A switch lever is made of two plates either side of a housing; this is the left one, described with the lever hanging down. From the shaft's axis: the shaft is a 7.5 mm square with its corners on a 9.94 mm circle, turned 26 degrees up from forward. The plate's inner face is 10.8 mm from the middle plane there, to clear a housing nose that ends 43.5 mm down. At the grip it must be 4 mm from the middle plane. The grip is centred 13 mm forward and 106.5 mm down, tilted 12 degrees, a 20 mm long hollow moulding with a 9 mm wide slot in its upper end wall, split through the slot into a front and a rear half that are screwed together. A padlock with an 8 mm shackle passes 70 mm down. The lever stops on flat housing faces 16 mm behind the axis, hanging down and after 150 degrees. The hand puts 150 N on the grip, shared by two plates. 3,000 a year, indoors.

A flat profile with one joggle does everything here, so it is laser-cut from 2.28 mm S355, bent and zinc plated. The joggle brings the plate in by 6.8 mm between 47 and 54 mm below the axis, just under the housing's nose.

The plate's own edge forms both stops. The straight back edge, 16 mm behind the axis, lies along the housing at off. A short heel beside the hub lands there after 150 degrees. The heel bears only about 8 mm from the axis, so 150 N at the grip becomes 2 kN, or 1 kN for this plate. S355 gives more margin there than mild steel.

At the lower end a 9 mm neck passes the grip's slot and widens to a 13 mm tang inside, so the grip cannot pull off. The padlock hole is 8.5 mm.

CAD program (FreeCAD, mm):

```python
"""Left cheek. Half of the lever. Its back edge lies on the housing's flat faces at off, its heel at on. Drawn on its side: x is forward, y up and z out from the middle plane."""

import FreeCAD as App
import Part
from FreeCAD import Vector
from math import atan2, cos, radians, sin, tan

GA13 = 2.28
SWING = 150
WALL = 2.2
PEDESTAL_H = 22
SHAFT_H = 38
SHAFT_D = 9.94
SHAFT_FLATS = 7.5
PADLOCK_DROP, PADLOCK_D = 70, 8.5  # takes an 8 mm shackle
CHEEK_GAP, NECK_GAP, JOG = 21.6, 8, (-47, -54)
GRIP_AT, GRIP_TILT = (13, -106.5), 12
GRIP_L = 20
NECK_W = 9
TANG_W = 13
CRANK_OFF = -154


def polar(radius, angle):
    return Vector(radius * cos(radians(angle)), radius * sin(radians(angle)), 0)


def turned(x, y, angle):
    return App.Rotation(Vector(0, 0, 1), angle).multVec(Vector(x, y, 0))


def shaft_square(height, play=0, turn=0):
    side = SHAFT_FLATS + play
    square = Part.makeBox(side, side, height, Vector(-side / 2, -side / 2, 0))
    square = square.rotated(Vector(0, 0, 0), Vector(0, 0, 1), turn)
    return Part.makeCylinder((SHAFT_D + play) / 2, height).common(square)


t, back, front = GA13, SHAFT_H - PEDESTAL_H, 19
wide, narrow = (CHEEK_GAP + t) / 2, (NECK_GAP + t) / 2
heel = [turned(back, y, 180 - SWING) for y in (-10.5, -5)]
neck = GRIP_L / 2 - WALL - 0.3
tang = [(TANG_W / 2, -neck), (TANG_W / 2, neck), (NECK_W / 2, neck), (NECK_W / 2, GRIP_L / 2 + 0.2), (TANG_W / 2 + 1, GRIP_L / 2 + 0.2)]
tang = [turned(x, y, GRIP_TILT) + Vector(GRIP_AT[0], GRIP_AT[1], 0) for x, y in [(-x, y) for x, y in reversed(tang)] + tang]

# Bent sheet about its middle line, sharp at first, then rounded inside and outside each bend
middle = [(front, wide), (JOG[0], wide), (JOG[1], narrow), (GRIP_AT[1] - GRIP_L, narrow)]
mitre = t / 2 * tan(atan2(wide - narrow, JOG[0] - JOG[1]) / 2)
upper = [Vector(-2 * front, y - mitre, z + t / 2) for y, z in middle]
lower = [Vector(-2 * front, y + mitre, z - t / 2) for y, z in middle]
section = Part.Face(Part.makePolygon(upper + lower[::-1] + [upper[0]]))
sheet = section.extrude(Vector(4 * front, 0, 0))
for radius, corners in ((2.5 * t, (upper[1], lower[2])), (1.5 * t, (lower[1], upper[2]))):
    centres = [c + Vector(2 * front, 0, 0) for c in corners]
    bends = [e for e in sheet.Edges if any(e.CenterOfMass.distanceToPoint(c) < 0.01 for c in centres)]
    sheet = sheet.makeFillet(radius, bends)

# Outline, seen from the side of the lever
outline = [Vector(1 - back, 0, 0), Vector(-back, JOG[0] + 12, 0), Vector(-back, -PADLOCK_DROP, 0), *tang,
           Vector(front, -PADLOCK_DROP, 0), Vector(front, JOG[0] + 12, 0), *heel, polar(back - 1, 190 - SWING)]
blank = Part.Face(Part.makePolygon(outline + [outline[0]])).extrude(Vector(0, 0, CHEEK_GAP))
blank = blank.fuse(Part.makeCylinder(back - 1, CHEEK_GAP)).removeSplitter()
blank = blank.cut(shaft_square(CHEEK_GAP, 0.1, CRANK_OFF))
blank = blank.cut(Part.makeCylinder(PADLOCK_D / 2, CHEEK_GAP, Vector(0, -PADLOCK_DROP, 0)))

result = sheet.common(blank).removeSplitter()
Part.show(result)
```
